Behind the gear motor of an underwater arm, something has to carry the control board and hold the cable's fitting still. Datum: the motor's end face, rearward positive.

- Motor: a steel ring of 27.86 mm round its can, from −5.7 mm forward; two terminals, 9.1 mm off the axis, reach +6 mm. No screw holes at this end.
- Board: 25 × 60 × 1.6 mm, its middle at +52 mm; two 2.4 mm holes at ±26.5 mm along and ±6.5 mm across, diagonally. Soldered pins stand out below it, 20.5 mm from its middle. Its tallest part is 6.1 mm.
- Cable fitting: 12.9 mm pilot, 5 mm long; its flange seats at +103 mm, with two 2.2 mm tapping screws on a 19 mm circle.
- Sea pressure pushes the fitting forward with 88 N.
- Tube round it all: 31.8 mm bore. From +95 mm rearward the tube's screwed cap reaches in round the tray, with a 28 mm bore, and must turn freely.
- Storage up to 60 °C.
- 800 a year.

The motor offers no screws, so the tray grips its steel ring. A cup, 14 mm deep, is bored to 27.66 mm for a 0.2 mm press. I use acetal: it stretches over the ring and insulates the board. From 20 to 60 °C it outgrows steel by 98 × 10⁻⁶ × 27.9 × 40 = 0.11 mm, so 0.09 mm of grip is left; creep is to be tested.

It is turned from rod, then milled. A 21 mm throat, 8 mm deep, clears the terminals. The bed lies 1 mm below the axis, which puts the board near the tube's full width. Three windows leave two side rails, with a 7 mm bridge under each board screw; the soldered pins hang in the middle window.

The rails carry the sea's 88 N on about 54 mm², 1.6 MPa. They lie below the axis, so bending raises that to about 7 MPa, and to about 8 MPa at the end of the throat, which thins them there; acetal bears that easily. The end wall, 5 mm thick, centres the fitting in a 13 mm bore.

The model, in FreeCAD:

```python
"""Tray."""

import FreeCAD as App
import Part
from FreeCAD import Vector

BREAK = 0.3  # small edges
LEAD_IN = 0.5  # mouths of bores and ends of spigots
FRONT_LENGTH = 229
REAR_LENGTH = 220
SPIGOT_LENGTH = 18
YOKE_BACK = 37
COLLAR_LENGTH = 6
GEARBOX_LENGTH = 33
CAN_D = 27.7
CAN_LENGTH = 38
FLUX_RING_D = CAN_D + 0.16
CUP_DEPTH = 14
CUP_FLOOR = 4
TRAY_D, TRAY_BED, TRAY_END_WALL = 27, -1, 5  # bed from the axis
TRAY_CUP_D, TRAY_CUP_DEPTH, TRAY_CUP_FLOOR, TRAY_CUP_GRIP = 31, 14, 3, 0.2  # pressed on the motor's flux ring, and still tight at 70 C
TRAY_THROAT_D, TRAY_THROAT = 21, 8  # room for the motor's terminals
TRAY_WINDOW, TRAY_WINDOW_RADIUS, TRAY_BRIDGE = 18, 6.5, 7  # two rails are left, with a bridge under each board screw
TRAY_SCREW_CIRCLE, TAPPING_PILOT, TAPPING_DEPTH = 19, 1.8, 6.5  # 2.2 mm tapping screws
BOARD_MIDDLE = 52
BOARD_HOLES = [(-26.5, -6.5), (26.5, 6.5)]
PENETRATOR_D = 13
PENETRATOR_FRONT = -15
FLANGE_Z = PENETRATOR_FRONT + TRAY_END_WALL
COLLAR_X = YOKE_BACK + FRONT_LENGTH
REAR_X = COLLAR_X + COLLAR_LENGTH
CAP_X = REAR_X + REAR_LENGTH
CUP_X = REAR_X + SPIGOT_LENGTH
MOTOR_X = CUP_X + CUP_DEPTH + CUP_FLOOR
TRAY_X = MOTOR_X + GEARBOX_LENGTH + CAN_LENGTH
TRAY_LENGTH = CAP_X + FLANGE_Z - TRAY_X


def half_section(corners):
    """Half of a turned section, from its corners as (diameter, z)."""
    points = [Vector(d / 2, 0, z) for d, z in corners]
    return Part.Face(Part.makePolygon(points + points[:1]))


def shifted(corners, z, way=1):
    """Corners moved to z, and turned end for end if way is -1."""
    return [(d, z + way * along) for d, along in corners]


TRAY_OUTSIDE = [(TRAY_CUP_D, -TRAY_CUP_DEPTH), (TRAY_CUP_D, TRAY_CUP_FLOOR - LEAD_IN), (TRAY_CUP_D - 2 * LEAD_IN, TRAY_CUP_FLOOR), (TRAY_D, TRAY_CUP_FLOOR),
                (TRAY_D, TRAY_LENGTH - LEAD_IN), (TRAY_D - 2 * LEAD_IN, TRAY_LENGTH)]
TRAY_CUP_BORE = FLUX_RING_D - TRAY_CUP_GRIP
TRAY_CUP = [(TRAY_CUP_BORE + 2 * LEAD_IN, -TRAY_CUP_DEPTH), (TRAY_CUP_BORE, LEAD_IN - TRAY_CUP_DEPTH), (TRAY_CUP_BORE, 0), (TRAY_THROAT_D, 0), (TRAY_THROAT_D, TRAY_THROAT)]
TRAY_SEAT = shifted([(PENETRATOR_D + 2 * BREAK, 0), (PENETRATOR_D, BREAK), (PENETRATOR_D, TRAY_END_WALL + 2)], TRAY_LENGTH, -1)
BED_START, BED_END = TRAY_CUP_FLOOR, TRAY_LENGTH - TRAY_END_WALL
BOARD_PILOTS = [(BOARD_MIDDLE + x, y) for x, y in BOARD_HOLES]


def tray_windows():
    """The three windows between the tray's rails, down from its bed."""
    ends = [BED_START + 1, *(along + side * TRAY_BRIDGE / 2 for along, across in BOARD_PILOTS for side in (-1, 1)), BED_END - 1]
    windows = []
    for start, end in zip(ends[::2], ends[1::2]):
        window = Part.makeBox(TRAY_WINDOW, TRAY_D, end - start, Vector(-TRAY_WINDOW / 2, TRAY_BED - TRAY_D, start))
        corners = [e for e in window.Edges if e.BoundBox.YLength > TRAY_D / 2]
        windows.append(window.makeFillet(TRAY_WINDOW_RADIUS, corners))
    return windows


tray = half_section([*TRAY_OUTSIDE, *TRAY_SEAT, (0, TRAY_SEAT[-1][1]), (0, TRAY_THROAT), *TRAY_CUP[::-1]]).revolve(Vector(0, 0, 0), Vector(0, 0, 1), 360)
tray = tray.cut(Part.makeBox(TRAY_CUP_D, TRAY_D, BED_END - BED_START, Vector(-TRAY_CUP_D / 2, TRAY_BED, BED_START)))
for window in tray_windows():
    tray = tray.cut(window)
for along, across in BOARD_PILOTS:
    tray = tray.cut(Part.makeCylinder(TAPPING_PILOT / 2, TAPPING_DEPTH, Vector(across, TRAY_BED, along), Vector(0, -1, 0)))
for side in (-1, 1):
    tray = tray.cut(Part.makeCylinder(TAPPING_PILOT / 2, TAPPING_DEPTH, Vector(0, side * TRAY_SCREW_CIRCLE / 2, TRAY_LENGTH), Vector(0, 0, -1)))

result = tray.removeSplitter()
Part.show(result)
```
